Please design the floor piece of the wedge that carries our robot arm. It ties two side cheeks and an upright to a slotted base plate.

Datum: the corner where the upright's rear face meets the underside of the cheeks, on the centreline. The base plate lies 10 mm below it and has 8 mm slots for M6 nuts at 17.5 mm either side of centre. The upright is 8 mm thick and stands on the same plate. It has three countersunk M4 holes 5 mm below the datum, at 0 and ±40 mm. The cheeks are 12 mm thick, centred at ±54 mm, and run back 157 mm. Each has M4 threads in its underside at 30, 75 and 120 mm back.

The arm can put 85 Nm forward or 70 Nm sideways into the wedge. The inside is reached from above until the slope is closed. We build 100 a year.

The 10 mm height between plate and cheeks sets the thickness, so this is a flat block, 157 × 120 × 10 mm, milled from 6061 tooling plate. It comes flat, which keeps the cheeks square.

Six M4 screws go up into the cheeks. Their heads are countersunk from below, because the underside lies on the plate. The upright's three screws enter M4 threads in the end face, which leaves 3 mm of metal above and below each thread.

Four Ø6.6 holes take M6 screws from above, 20 and 110 mm back, over the two slots. When the arm pulls forward, the wedge pivots on the upright's front edge. The rear pair alone would carry 85 / 0.118 / 2 = 360 N each, which is little for M6.

Pulled sideways, one cheek lifts with 70 / 0.108 = 650 N, 36.5 mm outside the bolts. Over the section left between the bolt holes that bends the block to about 10 MPa.

The part in build123d (millimetres):

```python
"""Foot."""

from collections import namedtuple
from build123d import *

TRAY_FLOOR = 27
PLATE_T = 15
SLOT_PITCH = 35
PLATE_TOP = TRAY_FLOOR + PLATE_T
WEDGE_W = 120
CHEEK_T = 12
FOOT_T = 10
SLOPE_TOP = 212
WEDGE_Z = PLATE_TOP + FOOT_T
WEDGE_RUN, WEDGE_TOE = SLOPE_TOP - WEDGE_Z, 3  # the slope falls at 45 degrees
CHEEK_Y = (WEDGE_W - CHEEK_T) / 2
CHEEK_FOOT_SCREWS = (30, 75, 120)
FOOT_BOLTS = [(x, y * SLOT_PITCH / 2) for x in (-20, -110) for y in (-1, 1)]
PITCH = {2: 0.4, 2.5: 0.45, 3: 0.5, 4: 0.7, 5: 0.8, 6: 1, 8: 1.25}
CLEAR = {2: 2.4, 2.5: 2.9, 3: 3.4, 4: 4.5, 5: 5.5, 6: 6.6, 8: 9}
Holes = namedtuple("Holes", "kind plane points d depth through core core_depth head head_depth sink", defaults=(False, 0, 0, 0, 0, 0))


def down(z):
    """The face at z that looks along -z; every pattern on it is symmetric about x, or is given mirrored."""
    return Plane((0, 0, z), (1, 0, 0), (0, 0, -1))


def tapped(plane, points, size, depth, through=False):
    return Holes("tap", plane, points, size, depth, through, round(size - PITCH[size], 2), depth + 1.6 * PITCH[size] + 0.2)


def drilled(plane, points, d, depth, through=True, head=0, head_depth=0, sink=0):
    return Holes("drill", plane, points, d, depth, through, head=head, head_depth=head_depth, sink=sink)


UPRIGHT_FOOT_SCREWS = [(y, -FOOT_T / 2) for y in (-40, 0, 40)]
FOOT_SCREWS = [(-x, side * CHEEK_Y) for x in CHEEK_FOOT_SCREWS for side in (1, -1)]
FOOT_HOLES = [drilled(down(-FOOT_T), FOOT_SCREWS, CLEAR[4], FOOT_T, sink=9), drilled(down(-FOOT_T), FOOT_BOLTS, CLEAR[6], FOOT_T)]
FOOT_END_HOLES = [tapped(Plane.YZ, UPRIGHT_FOOT_SCREWS, 4, 9.2)]
UNDER, OVER = (Align.CENTER, Align.CENTER, Align.MAX), (Align.CENTER, Align.CENTER, Align.MIN)


def drill(*patterns):
    """Cuts hole patterns into the part that is being built."""
    for holes in patterns:
        with Locations(holes.plane), Locations(*holes.points):
            Cylinder(holes.d / 2, holes.depth, align=UNDER, mode=Mode.SUBTRACT)
            if holes.core and not holes.through:
                Cylinder(holes.core / 2, holes.core_depth, align=UNDER, mode=Mode.SUBTRACT)
            if holes.head:
                with Locations((0, 0, -holes.head_depth)):
                    Cylinder(holes.head / 2, holes.head_depth + (0 if holes.head_depth else 3), align=OVER, mode=Mode.SUBTRACT)
            if holes.sink:
                Cone(holes.d / 2, holes.sink / 2, (holes.sink - holes.d) / 2, align=UNDER, mode=Mode.SUBTRACT)


with BuildPart() as foot:
    Box(WEDGE_RUN - WEDGE_TOE, WEDGE_W, FOOT_T, align=(Align.MAX, Align.CENTER, Align.MAX))
    drill(*FOOT_HOLES, *FOOT_END_HOLES)

result = foot.part
```
